A camera cradle tilts between a servo on one side and a plain bearing on the other. This part is the pivot on the bearing side; it is fixed to the cradle and turns with it.

Distances run along the axis from the bearing's outer end, towards the cradle:
- plastic bush from 0 to 14.5 mm, bore 4.0 mm
- cradle side plate from 20.0 to 21.5 mm, with a 3.2 mm hole
- 30 mm free beyond the plate, 10 mm free outside the bush

The servo alone sets the cradle's sideways position, so the pivot must not bind endways, yet it must not come out. It swings through 90°. A hard landing puts about 20 N across it. Dry outdoor use, no lubrication. 200 a year.

The pin enters from outside through the bush and is clamped to the side plate by a nut on each face. Its journal is 3.9 mm, which leaves 0.1 mm of play in the bush. A 7 mm head stops it from pulling through and stands 1 mm off the bush, so the servo keeps control of the sideways position.

The journal ends 17.1 mm from the head, followed by 10 mm of M3. Its first 1.2 mm is a relief, 2.3 mm across, so the inner nut runs on full thread right up to its place. The rest is long enough for a plain nut, the plate and a lock nut.

The relief is the weakest section. 20 N at the bush's middle, 10 mm away, gives 200 / 1.19 = 168 MPa, below the yield of stainless 303. That steel turns cleanly and runs dry against plastic without rusting. A 1 mm slot in the head holds the pin while the nuts are tightened.

The part in CadQuery (millimetres):

```python
"""Tilt pin. z runs from under the head towards the cradle, so the bush's outer end lies at z = 1.

The names with an X are places across the craft, from its middle; there the bush's outer end lies at -95.5.
"""

import cadquery as cq

THIN = 1.5
NUT_H = 2.4
HORN_FACE = 13
TILT_SERVO_X = 82
IDLER_XS = (-95, -83)
BUSH_PROUD = 0.5
PIN_HEAD, PIN_D, PIN_THREAD_L, PIN_FLOAT = (7, 3), 3.9, 10, 1
CRADLE_X = (-74, TILT_SERVO_X - HORN_FACE - THIN)


def rod(d, z0, z1, edge=0.3):
    """Rows of a plain diameter with both edges broken."""
    return [(d / 2 - edge, z0), (d / 2, z0 + edge), (d / 2, z1 - edge), (d / 2 - edge, z1)]


PIN_X = IDLER_XS[0] - BUSH_PROUD - PIN_FLOAT
PIN_RELIEF, PIN_SLOT = (2.3, 1.2), (1, 1.2)  # diameter and width; width and depth
PIN_JOURNAL = CRADLE_X[0] - THIN - NUT_H - PIN_RELIEF[1] - 0.3 - PIN_X  # both nuts sit on full thread and set the end float
PIN_END = PIN_JOURNAL + PIN_THREAD_L
PIN_OUTSIDE = [*rod(PIN_HEAD[0], -PIN_HEAD[1], 0), (PIN_D / 2, 0), (PIN_D / 2, PIN_JOURNAL), (1.5, PIN_JOURNAL), (1.5, PIN_END - 0.4), (1.1, PIN_END)]

relief = (
    cq.Workplane("XY", origin=(0, 0, PIN_JOURNAL))
    .circle(PIN_D)
    .circle(PIN_RELIEF[0] / 2)
    .extrude(PIN_RELIEF[1])
)
slot = cq.Workplane("XY", origin=(0, 0, -PIN_HEAD[1])).box(
    2 * PIN_HEAD[0], *PIN_SLOT, centered=(True, True, False)
)

pin = (
    cq.Workplane("XZ")
    .polyline([(0, -PIN_HEAD[1]), *PIN_OUTSIDE, (0, PIN_END)])
    .close()
    .revolve(360, (0, 0, 0), (0, 1, 0))
    .cut(relief)
    .cut(slot)
)

result = pin
```
